A hotel delivery robot needs 2,000 of these doors a year to close its lower bay, whose mouth is 320 mm wide from z 310 to 533; the door rises 245 mm to open, and may be pressed with about 41 N when it meets a hand or parcel. From the robot's centre at floor level (Y rearward), it hangs on six M3 screws that enter from behind at x ±179, z 330, 450 and 570, through flat steel faces at y −180. It passes inside an upper door whose inner edges lie at y −234 and x ±194 with 59 mm corners, whose screw bosses reach in to x ±192, and whose foot, at z 590, it must overlap when shut; a sill lies at z 288, and the fascia behind stands at y −210, or −174 outside x ±170, with its corners rounded to 6 mm. Guests see it, and it is wiped with a wet cloth.

The door has to wrap round two corners, look clean and carry six threads, so I mould it in ABS. Its face lies at y −229 and its sides at x ±189, which leaves 5 mm to the upper door's edges and 3 mm to its bosses. It runs from z 289.5 to 600: 1.5 mm above the sill, with 10 mm of overlap at the top.

The wall is 3 mm in front and thins to 2.4 mm at the sides, where the screw bosses meet it, against sink marks. The bosses are 7 mm tubes for heat-set inserts, cored down to the wall. Lips stiffen the top and foot, and clear the fascia's rounded corners by about 1 mm. Four upright ribs, 1.8 mm wide, end flush with those lips, so that no broad, flat parcel is hooked as the door rises. A corner, or a parcel narrower than the 78 mm between ribs, can reach past them to the wall, where a square foot lip would catch it on a 3 mm ledge. So the foot lip's upper side slopes down from the wall at 45 degrees and pushes the parcel back into the bay; its edge is 1.5 mm thick in front, and 1.2 mm at the thinnest, round the corners. Top and foot lean in by 0.6 degrees towards the front for draft.

The model, in FreeCAD:

```python
"""Lower door."""

import math
import FreeCAD as App
import Part
from FreeCAD import Vector

HALF_W, HALF_L, CORNER = 205, 245, 70
SEAM_Y = HALF_L - CORNER  # where the corners run out into the sides
WALL, RIB, GAP = 3, 1.8, 0.5
DRAFT, LOW_DRAFT = 1, 0.6
LOWER_DOOR_Z0, LOWER_DOOR_Z1, LOWER_DOOR_IN = 289.5, 600, 16
DOOR_EDGE_Y = -SEAM_Y - 2 * GAP
LOWER_DOOR_LIP = 6
THIN = 1.52
PLATE = 3.04
BOSS_D = 7
INSERT_SEAT = 6  # the straight part of a heat-set insert's hole
CHEEK_X = 165
CHEEK_OUT = CHEEK_X + PLATE
RAIL_H = 6
CARRIER_HOLE = 6.5
LOWER_BOSS_Y = -180
LOWER = dict(rail_x=CHEEK_OUT, bosses=(330, 450, 570))
WEB_X = LOWER["rail_x"] + RAIL_H - THIN  # inner face of the steel angles that the door is screwed to
LOWER |= dict(boss_x=WEB_X + CARRIER_HOLE, boss_y=LOWER_BOSS_Y)
X = Vector(1, 0, 0)
Y = Vector(0, 1, 0)
Z = Vector(0, 0, 1)
SIDES = (-1, 1)
FAR = 1100


def paired(*points):
    """Each point and its mirror image in X."""
    return [(side * p[0], *p[1:]) for p in points for side in SIDES]


def slope(degrees):
    return math.tan(math.radians(degrees))


def plan(inset, z):
    """The robot's footprint, set in from its skin."""
    x, y = HALF_W - CORNER, HALF_L - CORNER
    centres = [(x, y), (-x, y), (-x, -y), (x, -y)]
    arcs = [Part.makeCircle(CORNER - inset, Vector(cx, cy, z), Z, 90 * i, 90 * i + 90) for i, (cx, cy) in enumerate(centres)]
    edges = []
    for arc, following in zip(arcs, arcs[1:] + arcs[:1]):
        edges += [arc, Part.makeLine(arc.Vertexes[-1].Point, following.Vertexes[0].Point)]
    return Part.Wire(edges)


def column(inset, z0, z1):
    return Part.Face(plan(inset, z0)).extrude(Z * (z1 - z0))


def rod(start, way, d, length, draft=0):
    """A round bar from a start along a way; with draft it widens as it goes."""
    if draft:
        return Part.makeCone(d / 2, d / 2 + length * slope(draft), length, start, way)
    return Part.makeCylinder(d / 2, length, start, way)


def corner_bosses(tips, inset):
    """Tubes for M3 inserts, which run forward into a curved wall and are cored down to it."""
    limit = column(inset + 1.5, 0, FAR)
    tubes = []
    for tip in tips:
        start = Vector(*tip)
        tube = rod(start, -Y, BOSS_D, 50, LOW_DRAFT)
        tube = tube.cut(rod(start, -Y, 4, INSERT_SEAT))
        tube = tube.cut(rod(start - Y * INSERT_SEAT, -Y, 4, 50 - INSERT_SEAT, -LOW_DRAFT))
        tubes.append(tube.common(limit))
    return tubes


def draft_wedge(z0, z1, edge_y):
    """The side view of a shell that is drawn toward the front: top and bottom lean in."""
    lean = 100 * slope(LOW_DRAFT)
    points = [(edge_y, z0), (edge_y, z1), (edge_y - 100, z1 - lean), (edge_y - 100, z0 + lean), (edge_y, z0)]
    side_view = Part.Face(Part.makePolygon([Vector(-FAR, y, z) for y, z in points]))
    return side_view.extrude(X * (2 * FAR))


def end_solid(inset, z0, z1, edge_y, edge_radius=0):
    """The front end of the footprint between two heights."""
    end = column(inset, z0 - 1, z1 + 1).common(draft_wedge(z0, z1, edge_y))
    if edge_radius:
        rims = [e for e in end.Edges if e.BoundBox.ZLength < 2 and e.CenterOfMass.y < edge_y - 0.2]
        end = end.makeFillet(edge_radius, rims)
    return end


def ribs(y, centres, width, length, height):
    """Ribs that stand on the back of a wall at y."""
    shapes = []
    for x, z in centres:
        sections = []
        for rise in (0, height):
            w = width / 2 - rise * slope(DRAFT)
            h = length / 2 - rise * slope(DRAFT)
            corners = [(-w, -h), (w, -h), (w, h), (-w, h), (-w, -h)]
            sections.append(Part.makePolygon([Vector(x + dx, y + rise, z + dz) for dx, dz in corners]))
        shapes.append(Part.makeLoft(sections, True, True))
    return shapes


def boss_tips(door):
    return paired(*[(door["boss_x"], door["boss_y"], z) for z in door["bosses"]])


door = LOWER
inset = LOWER_DOOR_IN
z0 = LOWER_DOOR_Z0
z1 = LOWER_DOOR_Z1
lip = LOWER_DOOR_LIP

edge_z = z0 + 2  # top of the foot lip's edge, which the draft leaves 1.5 mm thick in front

room = end_solid(inset + WALL, z0 - WALL, z1 - WALL, DOOR_EDGE_Y)
room = room.common(Part.makeLoft([plan(inset + lip + edge_z - z, z) for z in (z0 - 1, z1)], True, True))  # slopes the foot lip at 45 degrees, so that no corner or narrow parcel is hooked

panel = end_solid(inset, z0, z1, DOOR_EDGE_Y, 1.5)
for shift in (-0.6, 0.6):  # the wall thins toward the bosses, against sink marks
    panel = panel.cut(room.translated(X * shift))
panel = panel.cut(column(inset + lip, z0 - 1, z1 + 1)).removeSplitter()  # leaves a lip above and below
panel = panel.fuse(corner_bosses(boss_tips(door), inset)).removeSplitter()
panel = panel.fuse(ribs(-HALF_L + inset + WALL, paired((40, (z0 + z1) / 2), (120, (z0 + z1) / 2)), RIB, z1 - z0 - 3, lip - WALL)).removeSplitter()  # flush with the lips, so that no broad, flat parcel is hooked

result = panel
Part.show(result)
```
